- Seals a lift-up dust bin against the filter housing above it.
- Datum: the bin's vertical axis. Both sealing faces are flat steel rings, 408 mm inside and 440 mm outside.
- The seal stays on the upper ring when the bin goes down. A steel band of 434 mm inside diameter surrounds it and stops the bin's rim 8 mm below that ring.
- After the bin's weight, the lift has about 1.1 kN left to squeeze the seal.
- Suction inside reaches 200 mbar. Fine concrete dust settles on the lower face at each emptying.
- The rings are welded parts and not perfectly flat.
- 150 a year.

Welded rims need a seal that takes up unevenness at low force, so this is soft closed-cell foam. Open cells, squeezed by only a third, would let air through under the suction. It is 12 mm thick when free and 8 mm when the rim meets the band. The 4 mm squeeze, a third of its height, covers hollows and a dusty face.

The ring is 432 mm outside and 410 mm inside. That leaves 1 mm to the band for the foam to spread into and keeps it 1 mm back from the mouth. At 11 mm wide its area is π × 421 × 11 = 14,500 mm². The foam must therefore compress by a third at less than 1,100 / 14,500 = 0.076 MPa, which sets the grade to buy.

Laser cutting makes it in one piece, without a joint that could leak, and needs no cutting die. It is glued to the upper ring.

CAD program (build123d, mm):

```python
"""Bin gasket."""

from build123d import *

T = 2  # default depth of a hole; the ring gives its own
GASKET_FREE = 12
RIM_D = 440
GASKET_STOP = 3


def rounds(places, d, z0, z1, mode=Mode.ADD, plane=Plane.XY):
    if places:
        with BuildSketch(plane.offset(z0)) as sketch, Locations(*places):
            Circle(d / 2)
        extrude(sketch.sketch, amount=z1 - z0, dir=plane.z_dir, mode=mode)


def holes(places, d, z1=T, z0=0, plane=Plane.XY):
    rounds(places, d, z0, z1, Mode.SUBTRACT, plane)


def ring(outside, inside, z0, z1):
    rounds(ORIGIN, outside, z0, z1)
    holes(ORIGIN, inside, z1, z0)


ORIGIN = [(0, 0)]
d = RIM_D - 2 * GASKET_STOP - 2
t = 11
height = GASKET_FREE

with BuildPart() as part:
    ring(d, d - 2 * t, 0, height)

result = part.part
```
